In the rear of a plane's cap, a tilting knob is carried and locked by a pin in a blind 8 mm bore, which runs out through a sloping face about 14 mm from its floor. The knob's stud crosses the bore 5.55 mm from the floor, in a slot 6.1 mm wide that lets it swing 90° to either side; it has an M5 × 0.5 thread and a 4 mm point that can reach 1.9 mm past the bore's axis, and is tightened by hand with 1 N·m. Locked, the knob should resist a sideways 150 N at 26.7 mm from the axis, and loosened it must stay where it is put, helped by a 5.5 × 1.5 mm O-ring. Yearly need: 3,000.

The stud itself can lock the pin if it forces two legs apart in the bore. I turn the pin from brass, 7.97 mm across and 14 mm long, then slit, drill and tap it.

- The 0.8 mm slit lies off centre. The tapped leg is 3.4 mm thick at the thread, nearly seven turns. The other is 2.8 mm and takes the stud's point in a 4.5 mm seat; it must bridge the cap's slot when the knob is laid over.
- A flat on the tapped leg leaves two edges that wedge in the bore.
- The O-ring's groove is 5.6 mm across, so the ring is squeezed from 1.5 to 1.2 mm, or 20 per cent, and drags.

The stud presses with 1 / (0.2 × 0.005) = 1,000 N. I estimate 2 N·m of hold, still to be tested, while 150 N asks for 4 N·m. The knob will slip sideways at about 75 N; that is the price of locking at any angle.

The part in FreeCAD (millimetres):

```python
"""Split pin. z runs along the bore's axis toward its mouth, with the bore's floor at z = 109.95. The stud comes in along -x, through the thick leg, and bears on the thin one. The edges of the thick leg's flat wedge in the bore."""

import FreeCAD as App
import Part
from FreeCAD import Vector

SWING_X = 115.5
SPLIT_D = 8
SPLIT_TO = 124
SPLIT_FROM, SPLIT_PLAY, SPLIT_FLAT, SLIT_W, SLIT_FLOOR, SLIT_TO, POINT_SEAT = 110, 0.03, 3, 0.8, -1.2, 120.2, -1.9
RING_X = 122.1
RING_GROOVE_D = 5.6
RING_GROOVE_W = 2
REAR_D = 5
REAR_PITCH = 0.5


def rod(d, z0, z1, low, high):
    """A round length along z, with chamfers at its low and high end."""
    r = d / 2
    return Part.makeCone(r - low, r, low, Vector(0, 0, z0)).multiFuse([
        Part.makeCylinder(r, z1 - z0 - low - high, Vector(0, 0, z0 + low)),
        Part.makeCone(r, r - high, high, Vector(0, 0, z1 - high)),
    ])


def groove(d, z, width):
    base = Vector(0, 0, z)
    return Part.makeCylinder(15, width, base).cut(Part.makeCylinder(d / 2, width, base))


slit = Part.makeBox(
    SLIT_W, SPLIT_D, SLIT_TO - SPLIT_FROM, Vector(SLIT_FLOOR, -SPLIT_D / 2, SPLIT_FROM)
)
flat = Part.makeBox(
    SPLIT_D, SPLIT_D, RING_X - SPLIT_FROM, Vector(SPLIT_FLAT, -SPLIT_D / 2, SPLIT_FROM)
)
stud = Part.makeCylinder(REAR_D / 2, SPLIT_D, Vector(SLIT_FLOOR, 0, SWING_X), Vector(1, 0, 0))
seat = Part.makeCylinder(
    (REAR_D - REAR_PITCH) / 2, SLIT_FLOOR - POINT_SEAT, Vector(POINT_SEAT, 0, SWING_X), Vector(1, 0, 0)
)  # seat of the stud's point

pin = (
    rod(SPLIT_D - SPLIT_PLAY, SPLIT_FROM, SPLIT_TO, 0.6, 0.4)
    .cut(groove(RING_GROOVE_D, RING_X - RING_GROOVE_W / 2, RING_GROOVE_W))
    .cut(slit)
    .cut(flat)
    .cut(stud)
    .cut(seat)
    .removeSplitter()
)

result = pin
Part.show(result)
```
